Cover the opening through which a robot's battery is changed. 20 a year, in plain view, IP54.
- Datum: the midpoint of four threaded M4 seats, 90 mm to each side and 49 mm above and below. They stand 2 mm proud of the wall.
- The opening is 146 × 99.5 mm, its centre 1.25 mm below the datum. A foam gasket 3 mm thick and 6 mm wide, 160 × 113.5 mm outside, runs round it.
- The hatch also keeps the battery on its plug, through two foam cushions of 14 × 76 mm, 57 mm each side. The 4 kg battery pushes forward with 13 N when the robot heads down a 20° ramp.
- Foam pressure when squeezed: about 10 kPa.
- The hatch lies in a recess 202 mm wide, from 62.5 mm below the datum to 60.5 mm above.

Since the seats already set the squeeze, the hatch can be a flat plate. I laser-cut it from 3.04 mm 5052-H32 and give it gloss powder, as it is seen.

It measures 196 × 118 mm with 6 mm corners. That covers the gasket all round and leaves about 3 mm to the recess at each side. Four 4.5 mm holes take M4 screws. Tightened onto the seats, the plate presses the gasket from 3 to 2 mm, whatever the user's force.

The plate must not bow and open the seal between screws 180 mm apart. Gasket and cushions push with about 52 N and the battery with 13 N. Half of that on half the plate's height bends it by roughly 0.26 mm, against 1 mm of squeeze. It needs no ribs or folded edge.

The model, in CadQuery:

```python
"""Battery hatch."""

import cadquery as cq

LEFT, RIGHT = 1, -1
SIDES = (LEFT, RIGHT)
CLEAR = {3: 3.4, 4: 4.5, 5: 5.5, 6: 6.6}  # clearance holes
HATCH_HALF, HATCH_Z0, HATCH_Z1, HATCH_T = 98, 56.5, 174.5, 3.04  # half width, lower and upper edge above the ground, thickness
HATCH_Z = (HATCH_Z0 + HATCH_Z1) / 2
HATCH_SCREWS = [(side * 90, HATCH_Z + z) for z in (-49, 49) for side in SIDES]

hatch = (
    cq.Workplane("XY")
    .rect(2 * HATCH_HALF, HATCH_Z1 - HATCH_Z0)
    .extrude(HATCH_T)
    .edges("|Z")
    .fillet(6)
    .cut(
        cq.Workplane("XY")
        .pushPoints([(y, z - HATCH_Z) for y, z in HATCH_SCREWS])
        .circle(CLEAR[4] / 2)
        .extrude(HATCH_T)
    )
)

result = hatch
```
